This piece joins a servo motor to a screw's bearing housing, 400 a year, indoors, against 130 N of belt pull at x 34 and 2.2 N m. In mm from the housing's face (x), screw (y) and table (z), the housing offers M5 at y ±24, z 36/73 and 4 mm dowels at y ±24, z 54.5; a 22 mm locknut at z 61 must stay adjustable, its set screw at x 7 on top; and the 60 mm square motor, its corners rounded to 80 mm across, passes through at y 100.5, z 41, shifting ±1.5 in y. About the motor's axis come M4 for its carrier at y −40, z ±20 and y 38.5, z ±13, M3 for its cover on 76 × 64, and an M4 earth screw at y −25, z 39; a tensioner takes M4 at y 45, z 38/54, and a belt case, inside y −47.5 to 146.5, z 1.5 to 84.5, takes M3 at x 5, z 20.5/65.5.

The plate must hold the housing and motor in line and also carry the case on its edges. A 10 mm plate of 6061-T6 gives full-depth M4 threads and room for M3 threads in the edges. It is milled in two set-ups, with the edge holes drilled in a jig.

At 193.5 × 82.5 mm it leaves 0.25 mm a side inside the case, whose sides spring in under their screws.

The motor's opening is 64 × 62 mm: at either end of its ±1.5 mm shift, 0.5 mm of air remains at its side and 0.4 mm at its rounded corners. Below it a strip just over 8 mm high is left; the lower cover screws stand beside the opening.

A 34 mm way round the locknut admits a tube spanner, and a 4 mm hole from the top edge lets a key reach the set screw, so the bearings can be reset with the plate on. Two reamed holes slip over the housing's dowels.

The model, in OpenSCAD:

```openscad
// Drive plate.

$fn = 96;

LENGTH = 470;
SCREW_Z = 61;
PANE_T = 2;
CASE_W = 197;
CASE_H = 86;
CASE_D = 47;
BLOCK_T = 24;
PLATE_X = LENGTH - PANE_T - CASE_D;  // back of the drive plate and of the belt case
HOUSING_X = PLATE_X - BLOCK_T;
BASE_W = 95;
FIXED_BEARING = [12, 28, 8];  // 7001: bore, outside, width
SPACER_L = 8;
LOCKNUT_L = 8;
SPIGOT_IN = 3;
FIXED_SEAT_L = SPIGOT_IN + 2 * FIXED_BEARING[2];
LOCKNUT_X = HOUSING_X + FIXED_SEAT_L + SPACER_L;
FACE_HOLE_Y = 24;
FACE_HOLE_Z = [36, 73];
BELT_PITCH = 5;
BELT_TEETH = 65;
TEETH = 24;
CENTRES = (BELT_TEETH - TEETH) * BELT_PITCH / 2;
MOTOR_Z = 41;
MOTOR_Y = sqrt(pow(CENTRES, 2) - pow(SCREW_Z - MOTOR_Z, 2));
MOTOR_W = 60;
// a tube spanner and a key reach the locknut with the plate on
PLATE_T = 10;
LOCKNUT_WAY_D = 34;
KEY_HOLE_D = 4;
PLATE_PLAY = 0.25;  // a side, for the welded case, whose sides spring in under their screws
MOTOR_SHIFT = [-1.5, 1.5];  // to slide the belt on, to tension it
MOTOR_WAY_PLAY = 1;
MOTOR_WAY_R = 5.5;
LOCK_HOLES = [[-40, -20], [-40, 20], [38.5, -13], [38.5, 13]];  // from the motor's axis
JACK_Y = 45;
JACK_Z = 46;
JACK_BLOCK_PITCH = 16;
CASE_T = 1.5;
CASE_Y = CASE_W / 2 - BASE_W / 2 - CASE_T;  // its middle
CASE_SCREW_PITCH = 45;
CASE_SCREW_DEPTH = 8;
SCREW_PORTS = [76, 64];
EARTH_POINT = [-25, 39];
M3_PITCH = 0.5;
M3_CLEARANCE = 3.4;
M5_CLEARANCE = 5.5;
DOWEL_SLIP = 4.02;
EDGE = 0.3;
PLATE_R = 2;
eps = 0.01;

function pair(pitch, middle = 0) = [middle - pitch / 2, middle + pitch / 2];

function grid(a, b) = [for (u = pair(a), v = pair(b)) [u, v]];

FACE_SCREWS = [for (y = pair(2 * FACE_HOLE_Y), z = FACE_HOLE_Z) [y, z]];
FACE_DOWELS = [for (y = pair(2 * FACE_HOLE_Y)) [y, (FACE_HOLE_Z[0] + FACE_HOLE_Z[1]) / 2]];
JACK_BLOCK_SCREWS = [for (z = pair(JACK_BLOCK_PITCH, JACK_Z)) [JACK_Y, z]];
PLATE_W = CASE_W - 2 * (CASE_T + PLATE_PLAY);
PLATE_H = CASE_H - 2 * (CASE_T + PLATE_PLAY);
PLATE_TOP = (CASE_H + PLATE_H) / 2;
MOTOR_WAY = [MOTOR_W + MOTOR_SHIFT[1] - MOTOR_SHIFT[0] + MOTOR_WAY_PLAY, MOTOR_W + 2 * MOTOR_WAY_PLAY];
MOTOR_WAY_Y = MOTOR_Y + (MOTOR_SHIFT[0] + MOTOR_SHIFT[1]) / 2;

module rounded_rectangle(size, r) {
    offset(r = r)
        square([size[0] - 2 * r, size[1] - 2 * r], center = true);
}

// Holes run along +z from their mouth at z = 0.
module through_hole(d, depth, edge = 0) {
    translate([0, 0, -eps])
        cylinder(d = d, h = depth + 2 * eps);
    if (edge > 0)
        rotate_extrude()
            polygon([[0, -eps], [d / 2 + edge, -eps], [d / 2 + edge, 0], [d / 2, edge], [0, edge]]);
}

module blind_tapped_hole(d, pitch, depth) {
    r = d / 2;
    core = (d - pitch) / 2;
    drill_depth = depth + 3 * pitch;
    rotate_extrude()
        polygon([
            [0, -eps], [r + EDGE, -eps], [r + EDGE, 0], [r, EDGE],
            [r, depth], [core, depth], [core, drill_depth],
            [0, drill_depth + 0.6 * core]
        ]);
}

// Into the plate from its face at x = PLATE_T, at points (y, z).
module from_front(points) {
    for (p = points)
        translate([PLATE_T, p[0], p[1]])
            rotate([0, -90, 0])
                children();
}

// Into the plate from its face at x = 0, at points (y, z).
module from_back(points) {
    for (p = points)
        translate([0, p[0], p[1]])
            rotate([0, 90, 0])
                children();
}

module plate_outline() {
    difference() {
        translate([CASE_Y, CASE_H / 2])
            rounded_rectangle([PLATE_W, PLATE_H], PLATE_R);
        translate([0, SCREW_Z])
            circle(d = LOCKNUT_WAY_D);
        translate([MOTOR_WAY_Y, MOTOR_Z])
            rounded_rectangle(MOTOR_WAY, MOTOR_WAY_R);
    }
}

module plate() {
    difference() {
        rotate([90, 0, 90])
            linear_extrude(height = PLATE_T)
                plate_outline();

        // housing screws
        from_front(FACE_SCREWS)
            through_hole(M5_CLEARANCE, PLATE_T);

        // housing dowels
        from_back(FACE_DOWELS)
            through_hole(DOWEL_SLIP, PLATE_T, EDGE);

        // cover screws
        translate([0, MOTOR_Y, MOTOR_Z])
            from_front(grid(SCREW_PORTS[0], SCREW_PORTS[1]))
                through_hole(M3_CLEARANCE, PLATE_T);

        // motor plate screws
        translate([0, MOTOR_Y, MOTOR_Z])
            from_front(LOCK_HOLES)
                through_hole(4, PLATE_T, EDGE);

        // jack block screws
        from_front(JACK_BLOCK_SCREWS)
            through_hole(4, PLATE_T, EDGE);

        // earth screw
        translate([0, MOTOR_Y, MOTOR_Z])
            from_back([EARTH_POINT])
                through_hole(4, PLATE_T, EDGE);

        // key hole
        translate([LOCKNUT_X + LOCKNUT_L / 2 - PLATE_X, 0, PLATE_TOP])
            rotate([180, 0, 0])
                through_hole(KEY_HOLE_D, PLATE_TOP - LOCKNUT_WAY_D / 2 - SCREW_Z + 1);

        // case screws
        for (way = [1, -1], z = pair(CASE_SCREW_PITCH, CASE_H / 2))
            translate([PLATE_T / 2, CASE_Y - way * PLATE_W / 2, z])
                rotate([-90 * way, 0, 0])
                    blind_tapped_hole(3, M3_PITCH, CASE_SCREW_DEPTH);
    }
}

plate();
```
